- Link between a motor crank in a walking robot's calf and a lever on the foot.
- It holds a spherical bearing at each end: outer ring 16 mm in diameter and 5 mm wide. The centres are 134.6 mm apart.
- Datum: the upper bearing's centre, with u along the line to the lower one and v forward.
- Load: up to 1.4 kN push or pull, reversing at every step. With the toe fully down and the foot also rolled 15°, down on the rod's side, the rod acts only 11.9 mm from the motor's axis, and the motor's peak of 25 N m gives 2.1 kN.
- With the toe fully down, a cast plate beside the rod stands in its way. The plate's front edge is at v = 4 for u = 45, v = 0.5 for u = 63, and behind the line further down. With the foot also rolled 15°, down on the rod's side, the edge comes to v = 8.2 at u = 41; at the end stops, 1° further on both axes, to v = 9.2 at u = 40. The rod must pass in front of it.
- The bearings allow the tilt that foot roll causes.
- Dry indoor use, with some scuffing.
- 6,000 a year, for both legs.

A straight rod between the bearings would run into the plate, so the rod bows forward. Its centre line stands 14.5 mm ahead at u = 43 and comes back to 2.5 mm near the lower eye. With a width of 8 mm its rear edge is at v = 10.5 there, some 6 mm clear of the plate as long as the foot isn't rolled. The rolled foot sets the size of the bow. With 11.5 mm the rod would strike the plate: at u = 41 its rear edge would be at v = 7.3 and the plate's edge is at 8.2, and at the end stops they would overlap by 2 mm. The 14.5 mm leave 2 mm of room, and 1 mm at the stops. In front, the rod passes the shin guard by about 1.5 mm when the toe is up, so there is no room for a wider section.

The bow turns push and pull into bending. The rod is narrowest just below the top of the bow, at 7.56 × 4.76 mm. There 1.4 kN at 14.1 mm gives about 435 MPa, plus 39 MPa direct: some 474 MPa. The 2.1 kN with the foot rolled makes it 653 plus 58, some 711 MPa. 6061-T6 aluminium yields at about 275, so the rod is 42CrMo4 steel, which bears this when quenched and tempered: it then yields at about 900. But 474 MPa, reversing at every step, is more than a raw laser-cut edge bears for long, so the edges are ground smooth and the rod is shot-peened before its eyes are reamed. The reversing load still needs a fatigue test.

The shape is flat, so it is laser-cut from plate and needs no tool of its own. The plate is almost as thick as the bearings are wide. The eyes are 20 mm across and reamed to 15.97 mm, so that the 16 mm rings press in. Paint protects the rest.

CAD program (build123d, mm):

```python
"""Short ankle rod."""

import math
from collections import namedtuple
from functools import cache
from build123d import *

SHANK = 300
PITCH = {2: 0.4, 2.5: 0.45, 3: 0.5, 4: 0.7, 5: 0.8, 6: 1}
Z = Vector(0, 0, 1)
Bore = namedtuple("Bore", "kind at way d depth more", defaults=[0])
LEAD_IN = 0.3
ANKLE_FACE = 18.5
UPPER_MOTOR, LOWER_MOTOR = (13, -84), (-3, -166)
CRANK, CRANK_GRIP, CRANK_DIP, ROD_Y = 28, 6, 18, 16.5                    # the foot's lever is as long as the cranks, and dips as far
BALLS = {"Crank": ("GE8C", 8, 8), "Foot": ("GEG6C", 6, 9), "Ankle": ("GE8C", 8, 8)}      # spherical plain bearings: type, bore, width of the inner ring
RACE, ROD_THICKNESS, ROD_EYE, ROD_WIDTH = (13, 16, 5), 4.76, 10, 8       # their outer ring: sphere, outside, width
ROD_BOW = {"upper": (6.5, 27, 2), "lower": (14.5, 43, 2.5)}              # forward: the most, how far from the upper eye, and what is left at the lower
CRANK_BOSS = 0.7


def point(axes, *values):
    return Vector(*(values[axes.index(a)] for a in "xyz"))


def turned(profile, frame=Location()):
    """A profile of (diameter, z) revolved about the frame's z."""
    with BuildPart(mode=Mode.PRIVATE) as part:
        with BuildSketch(Plane.XZ):
            Polygon(*[(d / 2, z) for d, z in profile], align=None)
        revolve(axis=Axis.Z)
    return part.part.solid().moved(frame)


def ring(bore, od, z0, z1, frame=Location()):
    return turned([(bore, z0), (od, z0), (od, z1), (bore, z1)], frame)


def belt(circles, axes, level, inset=0):
    """The outline that runs anticlockwise round circles (u, v, r); a negative r is a hollow."""
    circles = [(u, v, r - inset) for u, v, r in circles]
    normals = [math.atan2(v1 - v0, u1 - u0) - math.acos((r0 - r1) / math.hypot(u1 - u0, v1 - v0))
               for (u0, v0, r0), (u1, v1, r1) in zip(circles, circles[1:] + circles[:1])]
    on = lambda c, a: point(axes, c[0] + c[2] * math.cos(a), c[1] + c[2] * math.sin(a), level)
    edges = []
    for k, c in enumerate(circles):
        a = normals[k - 1]
        turn = (normals[k] - a) % math.tau - math.tau * (c[2] < 0)
        if c[2]:
            edges.append(Edge.make_three_point_arc(on(c, a), on(c, a + turn / 2), on(c, a + turn)))
        edges.append(Edge.make_line(on(c, normals[k]), on(circles[(k + 1) % len(circles)], normals[k])))
    return Face(Wire(edges))


def cutter(bore):
    """What a drill, tap or mill takes away."""
    kind, at, way, d, depth, more = bore
    frame = Location(Plane(at, z_dir=-way)) * Rot(0, 0, 17)
    if kind in ("journal", "groove"):
        return ring(more, d, 0.05, -depth, frame) if kind == "journal" else ring(more - 2, d, 0, -depth, frame)
    if kind == "track":
        start, turn = more
        path = Edge.make_three_point_arc(*[at + (start - at).rotate(Axis((0, 0, 0), way), turn * share) for share in (0, 0.5, 1)])
        with BuildSketch(mode=Mode.PRIVATE) as slot:
            SlotArc(path.moved(frame.inverse()), d)
        return Solid.extrude(slot.face(), -Z * depth).moved(frame)
    core = d - PITCH[d] if kind == "tap" else d
    floor = depth + (2 * PITCH[d] if kind == "tap" else 0)
    mouth = [(0, 0.05), (more + 0.1, 0.05), (d, (d - more) / 2)] if more and kind in ("sink", "ream") else [(0, 0.05), (d, 0.05)]
    tip = [(core, -depth), (core, -floor)] * (floor > depth) + [(0, -floor - 0.3 * core * (kind not in ("flat", "seat")))]
    return turned(mouth + [(d, -depth)] + tip, frame)


def take(*tools):
    """Cuts each tool in turn from the part that is being built."""
    for tool in tools:
        add(tool, mode=Mode.SUBTRACT)


def rod_ends(which, pitch=0):
    """The centres of the rod's two balls, in the shank's frame."""
    (x, z), side = (UPPER_MOTOR, 1) if which == "upper" else (LOWER_MOTOR, -1)
    lever = lambda angle: Vector(math.cos(math.radians(angle)), 0, -math.sin(math.radians(angle))) * CRANK
    top = Vector(x, side * (ANKLE_FACE + CRANK_GRIP + CRANK_BOSS + BALLS["Crank"][2] / 2), z) + lever(CRANK_DIP + pitch)
    return top, Vector(0, side * ROD_Y, -SHANK) + lever(CRANK_DIP + pitch)


def rod_outline(which):
    """From the upper eye at the origin along x; +y is forward."""
    top, bottom = rod_ends(which)
    length, (bow, apex, tail), half, blend = (top - bottom).length, ROD_BOW[which], ROD_WIDTH / 2, 14
    return [(0, 0, ROD_EYE), (apex, bow - half - blend, -blend), (length - 20, tail - half - blend, -blend), (length, 0, ROD_EYE),
            (length - 16, tail + half + blend, -blend), (apex - 2, bow + half - 12, 12)]


def rod_bores(which):
    return [Bore("ream", Vector(u, v, ROD_THICKNESS / 2), -Z, RACE[1] - 0.03, ROD_THICKNESS + 1, RACE[1] + 2 * LEAD_IN) for u, v, r in rod_outline(which) if r == ROD_EYE]


def ankle_rod(which):
    with BuildPart() as part:
        extrude(belt(rod_outline(which), "xyz", 0), ROD_THICKNESS / 2, both=True)
        take([cutter(bore) for bore in rod_bores(which)])
    return part.part


@cache
def make_short_ankle_rod():
    return ankle_rod("lower")


result = make_short_ankle_rod()
```
